Please design the cover over the electronics of a small robot joint. People work beside it, so expect knocks, wiping and the odd splash (IP54).

Heights are from the point where the housing's rim plane crosses the barrel axis. The rim is 86 mm outside and 79.2 inside, and slants by 14°, highest at 0°. A foam gasket on it is 3 mm thick and should be squeezed to 2. Three pillars with M3 threads end at 15.6, at radius 31, at 60°, 180° and 300°. The circuit board is 70 mm across with its top at 9.6; cables over it reach 18.5. Cables also rise past its edge at 0° and 240°, within 10 mm to each side, and a plate under it has lobes out to radius 37.5 at 80°, 200° and 280°.

The cover's screws have O-rings under their heads. On one joint per arm, two of them are longer, pass through rubber sleeves 5.5 mm across and also hold a hose clamp on the cover. Three covers go into each arm, 1,800 a year.

Knocks and a visible, coloured surface point to PC-ABS, and 1,800 a year carries a simple mould. The wall is 2.2 mm, with 1° of draft and a chamfered crown. The top lies at 21.5, so its inside clears the cables by 0.8 mm.

Three bosses land on the pillars. They set the height, so the gasket is squeezed to 2 mm however hard the screws are turned. Each screw sits in a recess about 6 mm wide, which also takes the rubber sleeve, on a 2.2 mm floor.

Screws alone would send a side knock into the pillars and boards. Six ribs therefore reach 3.5 mm into the housing, with 0.1 mm of play, and pass the knock to the casting. They stay outside the 70 mm board, at angles that miss the rising cables and the plate's lobes. At the root they are 1.8 mm thick, which is much against a 2.2 mm wall, so faint sink marks outside are possible. A 5 mm bead stiffens the slanted edge.

The model, in build123d:

```python
"""Wrist cap. The brief's heights start at z = 86.5 here."""

import math
from types import SimpleNamespace as Sizes
from build123d import *

SCREW = {2.5: Sizes(pitch=0.45, clear=2.9, head=4.5, key=2), 3: Sizes(pitch=0.5, clear=3.4, head=5.5, key=2.5, sunk=6.72),
         4: Sizes(pitch=0.7, clear=4.5, head=7, key=3, sunk=8.96), 5: Sizes(pitch=0.8, clear=5.5, head=8.5, key=4, sunk=11.2),
         6: Sizes(pitch=1, clear=6.6, head=10, key=5), 8: Sizes(pitch=1.25, clear=9, head=13, key=6)}
LARGE_SEAM = Sizes(name="Large", ring=116, width=11, lip=112, bore=105, land=104, spigot=104.94, throat=97, depth=11, gap=0.5, slide=1, screws=12, m=4, screw=10)
WRIST_SEAM = Sizes(name="Wrist", ring=84, width=9, lip=81, bore=75, land=74, spigot=74.94, throat=69, depth=9.5, gap=0.5, slide=1, screws=8, m=3, screw=8)
BEARINGS = {b[3]: b for b in ((30, 42, 7, 6806, 26), (25, 32, 4, 6705, 7), (17, 23, 4, 6703, 4), (12, 18, 4, 6701, 3))}
LARGE = Sizes(
    name="Large", seam=LARGE_SEAM, barrel=120, height=75, reach=70, top=146, split=121, crown=7, bead=6, pillar_r=43,
    wall=4, cap_wall=2.4, rib_r=50, floor=43, bed=41, deck=88, boss_r=41.5, plate_d=94, plate_t=8, flat=43,
    size=25, ratio=100, brim=88, gear=110, gear_pcd=102, spline=85, spline_pcd=77, teeth=63.5, face=-3, spline_w=10, race_z=11, seat=34, spline_seal=66, brim_seal=92,
    m=4, gear_screw=30, flange_screw=20, plate_screw=14, hub=46, hub_z=25, shaft_bore=20, shaft_room=22, shaft_pcd=25,
    front=BEARINGS[6806], front_z=34, rear=BEARINGS[6806], support=BEARINGS[6703], seal=(30, 37, 4), tube_seal=(17, 23, 3), washer=1.2, preload=120, snap_ring=(29.2, 2.3, 1.5),
    stator=70, stack=32, coil=5, rim=2.5, stator_bore=51, rotor_bore=40,
    brake=70, brake_l=16, brake_pcd=62, brake_m=3, brake_screw=25, brake_disc=2.5, brake_hub=8, read_head="iC-MU150", pole=1.5, motor_ring=64, output_ring=34,
    tube_bore=14, pillar=25, post=30, post_r=42.5, board_d=94, drive_hole=20, bridge_r=34, pad=(9, 41), plug_r=37, axis_plug_r=15, data_r=22,
    rise=51, bend=13, neck_r=48, neck_plug_r=37, bight=32, core=2.9, lead=2.1,
    rated=140, peak=204, speed=210, motor_torque=2.2, amps=16, rpm=3600, brake_torque=2,
    grams=Sizes(spline=170, flexspline=120, cam=160, outer=440, inner=420, stator=290, windings=185, magnets=154, brake=235, armature=42, disc=30, motor_ring=7, output_ring=3.5, snap_ring=2.6, shims=(0.9, 0.5)))
SMALL = Sizes(
    name="Wrist", seam=WRIST_SEAM, barrel=86, height=53, reach=52, top=108, split=88.5, crown=5, bead=5, pillar_r=31,
    wall=3.4, cap_wall=2.2, rib_r=35.5, floor=37, bed=34, deck=61, boss_r=29.5, plate_d=73, plate_t=4.5, flat=29,
    size=17, ratio=80, brim=63, gear=80, gear_pcd=74, spline=60, spline_pcd=54, teeth=43.2, face=-2.5, spline_w=6.5, race_z=8, seat=28, spline_seal=45, brim_seal=66,
    m=3, gear_screw=25, flange_screw=16, plate_screw=10, hub=37, hub_z=20, shaft_bore=15, shaft_room=17, shaft_pcd=20,
    front=BEARINGS[6705], front_z=26.5, rear=BEARINGS[6705], support=BEARINGS[6701], seal=(25, 32, 4), tube_seal=(12, 18, 3), washer=1, preload=60, snap_ring=(24.3, 1.4, 1.2),
    stator=50, stack=14, coil=4, rim=2, stator_bore=35, rotor_bore=28,
    brake=52, brake_l=12, brake_pcd=45, brake_m=2.5, brake_screw=18, brake_disc=1.8, brake_hub=6, read_head="iC-MU", pole=1.28, motor_ring=55, output_ring=29,
    tube_bore=10, pillar=20, post=25, post_r=32.5, board_d=70, drive_hole=17, bridge_r=22, pad=(6, 29), plug_r=27, axis_plug_r=11, data_r=17,
    rise=37, bend=10, neck_r=33.5, neck_plug_r=24.5, bight=23, core=2.2, lead=1.8,
    rated=24, peak=56, speed=360, motor_torque=0.42, amps=5.6, rpm=4900, brake_torque=0.5,
    grams=Sizes(spline=60, flexspline=58, cam=47, outer=175, inner=230, stator=74, windings=58, magnets=29, brake=85, armature=20, disc=13, motor_ring=6, output_ring=3, snap_ring=1, shims=(0.75, 0.25)))
CAP_SLOPE = 0.25
CAP_DRAFT = 1
CAP_FLOOR = 2.2
CAP_RIBS, CAP_RIB_T, CAP_RIB_DRAFT, CAP_RIB_REACH, CAP_PLAY = (30, 110, 150, 220, 260, 330), 1.8, 0.6, 3.5, 0.1  # they centre the cap in the housing's bore
GASKET_GAP = 2
PILLARS = 3
PILLAR_ANGLE = 60
PILOT_L = 3
WAVE_WEB = 7
RETAINER_T = 2.28
TUBE_FLOAT = 0.7
RING_T = 1
READ_HEAD = 0.9
READ_GAP = 0.4
MOTOR_HUB_L = 5
OUTPUT_HUB_L = 3.5
OUTPUT_HUB_T = 1
MOTOR_SHIM = 0.6
OUTPUT_SHIM = 1
BOARD_T = 1.6
STANDOFF = 6
CLINCH_L = 4
POWER = Sizes(plug="Plug", socket="Socket", w=10.2, body=10.2, h=5.2, plug_l=6, nose=5, socket_l=8, pins=2, pin=2, pitch=5, back=0)
SLIM = Sizes(plug="Slim plug", socket="Slim socket", w=6.9, body=7.5, h=4.4, plug_l=6, nose=5, socket_l=8, pins=2, pin=1.3, pitch=3.5, back=0)
LARGE.axis_plug, SMALL.axis_plug = POWER, SLIM
for j in (LARGE, SMALL):  # heights that follow from the above
    j.stack_z = j.bed + 1 + j.coil
    j.pilot_z = j.deck - PILOT_L
    j.shaft_z = j.face + WAVE_WEB
    j.brake_z = j.deck + j.plate_t
    j.retainer_z = j.brake_z - RETAINER_T
    j.rear_z = j.retainer_z - j.rear[2]
    j.flats_z = j.brake_z + TUBE_FLOAT
    j.hub_end = j.brake_z + 1 + j.brake_hub
    j.control_z = j.brake_z + j.pillar
    j.ring_z = j.control_z - READ_HEAD - READ_GAP - RING_T
    j.shaft_end = j.ring_z - OUTPUT_HUB_T - TUBE_FLOAT
    j.hub_shoulder = j.shaft_end - MOTOR_HUB_L - MOTOR_SHIM
    j.tube_end = j.ring_z - OUTPUT_HUB_T + OUTPUT_HUB_L
    j.lip_z = j.tube_end + OUTPUT_SHIM
    j.spreader_z = j.brake_z + j.post
    j.drive_z = j.spreader_z + CLINCH_L
    j.drive_top = j.drive_z + BOARD_T
    j.boss_z = j.drive_top + STANDOFF
    j.lead_z = j.stack_z + j.stack + j.coil / 2
    j.tube = j.support[0]
    j.drive_seat, j.hub_seat, j.drive_flats = (j.rear[0] - step for step in (1, 2, 3))
    j.support_z = j.shaft_end - j.tube_seal[2] - TUBE_FLOAT - j.support[2]
UP, DOWN = (Align.CENTER, Align.CENTER, Align.MIN), (Align.CENTER, Align.CENTER, Align.MAX)


def polar(r, angle, z=0):
    return Vector(r * math.cos(math.radians(angle)), r * math.sin(math.radians(angle)), z)


def spaced(count, first=0):
    return [first + k * 360 / count for k in range(count)]


def upward(r, z, angles):
    """Places on a bolt circle, looking up."""
    return [Pos(polar(r, a, z)) for a in angles]


def chamfered(points):
    """Points (r, z) of an outline; a third number breaks that corner by so much."""
    out = []
    for before, here, after in zip(points[-1:] + points[:-1], points, points[1:] + points[:1]):
        for near in (before, after) if len(here) == 3 else ():
            step = here[2] / math.dist(here[:2], near[:2])
            out.append((here[0] + (near[0] - here[0]) * step, here[1] + (near[1] - here[1]) * step))
        out += [here] if len(here) == 2 else []
    return out


def half_section(points):
    """The sketch that a round piece is revolved from."""
    with BuildSketch(Plane.XZ) as section:
        with BuildLine():
            Polyline(*chamfered(list(points)), close=True)
        make_face()
    return section.sketch


def cap_plane(j, lift=0):
    """The slanted seam under the cap."""
    return Plane((0, 0, j.split + lift), x_dir=(1, 0, CAP_SLOPE), z_dir=(-CAP_SLOPE, 0, 1))


def cap_seat(j):
    """Radius and lower end of the bore in which the cap's ribs stand."""
    return j.barrel / 2 - j.wall, j.split - CAP_SLOPE * j.barrel / 2 - GASKET_GAP - CAP_RIB_REACH - 1


def pillar_angles():
    return spaced(PILLARS, PILLAR_ANGLE)


def cap_solid(j, radius, top, crown):
    """A drafted cup shape with a chamfered, rounded crown; it starts under the lowest point of the seam."""
    low = j.split - CAP_SLOPE * j.barrel / 2 - 2
    rim = radius - (top - low) * math.tan(math.radians(CAP_DRAFT))
    with BuildPart() as cup:
        with BuildSketch(Plane.XZ) as section:
            with BuildLine():
                Polyline(*chamfered([(0, low), (radius, low), (rim, top, crown), (0, top)]), close=True)
            make_face()
            fillet([v for v in section.vertices() if v.X > 1 and v.Y > low + 1], crown * 0.6)
        revolve(axis=Axis.Z)
    return cup.part


def cap_outside(j):
    with BuildPart() as outside:
        add(cap_solid(j, j.barrel / 2 + 0.2, j.top, j.crown))
        split(bisect_by=cap_plane(j, j.bead), keep=Keep.BOTTOM)  # the bead along the rim
        add(cap_solid(j, j.barrel / 2 - 0.7, j.top, j.crown))
    return outside.part


def cap_inside(j):
    ceiling = j.top - j.cap_wall
    with BuildPart() as room:
        add(cap_solid(j, j.barrel / 2 - j.cap_wall, j.top, j.crown))
        split(bisect_by=cap_plane(j, j.bead - j.cap_wall), keep=Keep.BOTTOM)  # keeps the wall even behind the bead
        add(cap_solid(j, j.barrel / 2 - 0.7 - j.cap_wall, ceiling, j.crown - 0.6 * j.cap_wall))
        with Locations(*upward(j.pillar_r, 0, pillar_angles())):  # bosses, which seat on the drive board's pillars
            add(turned([(0, j.boss_z), (4.7, j.boss_z), (5, ceiling - 0.6), (5.6, ceiling), (0, ceiling)]), mode=Mode.SUBTRACT)
    return room.part


def cap_holes(j):
    seat = j.boss_z + CAP_FLOOR
    with BuildPart() as holes:
        with Locations(*upward(j.pillar_r, seat, pillar_angles())):
            Cone(3.05, 3.25, j.top - seat + 1, align=UP)
            Cylinder(SCREW[3].clear / 2, CAP_FLOOR, align=DOWN)
    return holes.part


def cap_rib(j, angle):
    """Runs down the wall and past the gasket into the housing, so that a knock on the cap goes into the casting"""
    seat, top, wall = cap_seat(j)[0] - CAP_PLAY, j.top - 1, j.barrel / 2 - 2
    rim = j.split + CAP_SLOPE * polar(seat, angle).X
    tip, draft = rim - GASKET_GAP - CAP_RIB_REACH, math.tan(math.radians(CAP_RIB_DRAFT))
    taper = (top - tip) * draft
    with BuildPart() as rib:
        revolve(half_section([(j.rib_r, top), (wall, top, j.crown), (wall, rim + 1.5), (seat, rim + 1.5), (seat - 6 * draft, tip, 0.8), (j.rib_r + taper, tip)]), Axis.Z)
        with BuildSketch(Plane.YZ):
            Polygon((CAP_RIB_T / 2, top), (-CAP_RIB_T / 2, top), (taper - CAP_RIB_T / 2, tip), (CAP_RIB_T / 2 - taper, tip), align=None)
        extrude(amount=j.barrel, mode=Mode.INTERSECT)
    return rib.part


def turned(points, holes=(), d=0):
    """A round piece with a ring of through holes."""
    with BuildPart() as piece:
        revolve(half_section(points), Axis.Z)
        if holes:
            with Locations(*holes):
                Hole(d / 2, LARGE.top)
    return piece.part


j = SMALL

with BuildPart() as lid:
    add(cap_outside(j))
    add(cap_inside(j), mode=Mode.SUBTRACT)
    add(cap_holes(j), mode=Mode.SUBTRACT)
    split(bisect_by=cap_plane(j), keep=Keep.TOP)
    for angle in CAP_RIBS:
        with Locations(Rot(0, 0, angle)):
            add(cap_rib(j, angle))

result = lid.part
```
